- Joins a gas strut to the inside of a plastic hood.
- Datum: the hood's flat inner face; it is 4 mm ABS and must show no screws outside.
- The strut's eye, 20 mm across and 11.6 wide, turns on a shoulder screw with an M8 thread 13 mm long. Its axis lies 28 mm below the datum, parallel to it.
- The screw's shoulder ends 6 mm to one side of the strut's middle.
- With the hood shut, the strut lies nearly parallel to the face and pushes with about 110 N; it is rated at 80 N with its rod out.
- The hood is opened by hand and held by two struts.
- 80 a year.

With no screws allowed through the hood, the bracket is glued, so it needs area. It is an angle bent from 4 mm S235, 80 mm long, with a 54 mm flange, of which 46 mm lie flat against the ABS.

The shut strut's 110 N act 28 mm below the glue, a tilting moment of 3.1 N m. Because the 80 mm lie along the strut, the peel stress at the flange's end is only about 0.06 MPa.

The other leg hangs 48 mm down and has an M8 thread 28 mm below the face. The shoulder screw passes through it and leaves thread for a lock nut behind. The flange reaches over the strut's eye with about 14 mm between them, so the eye can swing. Zinc plating suits a part that is glued bare and never seen.

The part in build123d (millimetres):

```python
"""Strut bracket."""

import math
from build123d import *

CUT = Mode.SUBTRACT


def sin(a):
    return math.sin(math.radians(a))


def cos(a):
    return math.cos(math.radians(a))


WALL = 4
CONSOLE_FOOT = (0, 105, 1315)
CONSOLE_SLOPE = 51
STRUT_HEAD = (345, 1560)


def across(y):
    """Looks to the front; its sketch is x, z."""
    return Location(Plane.XZ.offset(-y))


def along(x):
    """Looks to the right; its sketch is y, z."""
    return Location(Plane.YZ.offset(x))


def facing(origin, way, x_dir=None):
    return Location(Plane(origin, x_dir=x_dir or ((0, 1, 0) if abs(way[0]) > 0.5 else (1, 0, 0)), z_dir=way))


def on(seat, spots, lift=0):
    return [seat * Pos(u, v, lift) for u, v in spots]


CONSOLE = facing(CONSOLE_FOOT, (0, -sin(CONSOLE_SLOPE), cos(CONSOLE_SLOPE)))
STRUT_ON_CONSOLE = Plane(CONSOLE).to_local_coords(Vector(0, *STRUT_HEAD))


def outline(*points):
    """A polygon; a third number rounds that corner."""
    with BuildSketch() as sketch:
        Polygon(*[p[:2] for p in points], align=None)
        for p in points:
            if len(p) > 2:
                fillet(sketch.vertices().sort_by_distance((*p[:2], 0))[0], p[2])
    face = sketch.faces()[0]
    return face if face.normal_at().Z > 0 else -face


def strip(points, t, r):
    """The section of a bent sheet: its outside follows the points, turning left, with inside radius r."""
    p = [Vector(*q) for q in points]
    left = [(b - a).normalized().rotate(Axis.Z, 90) for a, b in zip(p, p[1:])]
    inside = [q + (a + b) * (t / (1 + a.dot(b))) for q, a, b in zip(p, [left[0], *left], [*left, left[-1]])]
    run = lambda line, radius: [(q.X, q.Y, radius)[:3 if 0 < k < len(p) - 1 else 2] for k, q in enumerate(line)]
    return outline(*run(p, r + t), *run(inside, r)[::-1])


def prism(face, z0, z1, seat=Location(), mode=Mode.ADD):
    extrude(face.moved(seat * Pos(0, 0, z0)), z1 - z0, dir=Plane(seat).z_dir, mode=mode)


def drilled(d, depth, seats, spots=((0, 0),)):
    """Into the faces that the seats lie on."""
    with Locations(*[at for seat in seats for at in on(seat, spots, (0.5 - depth) / 2)]):
        Cylinder(d / 2, depth + 0.5, mode=CUT)


with BuildPart() as bracket:
    prism(strip([(4, -48), (4, 0), (-50, 0)], 4, 4), -40, 40, across(0))
    drilled(8, 4, [along(4)], [(0, STRUT_ON_CONSOLE.Z + WALL)])

result = bracket.part
```
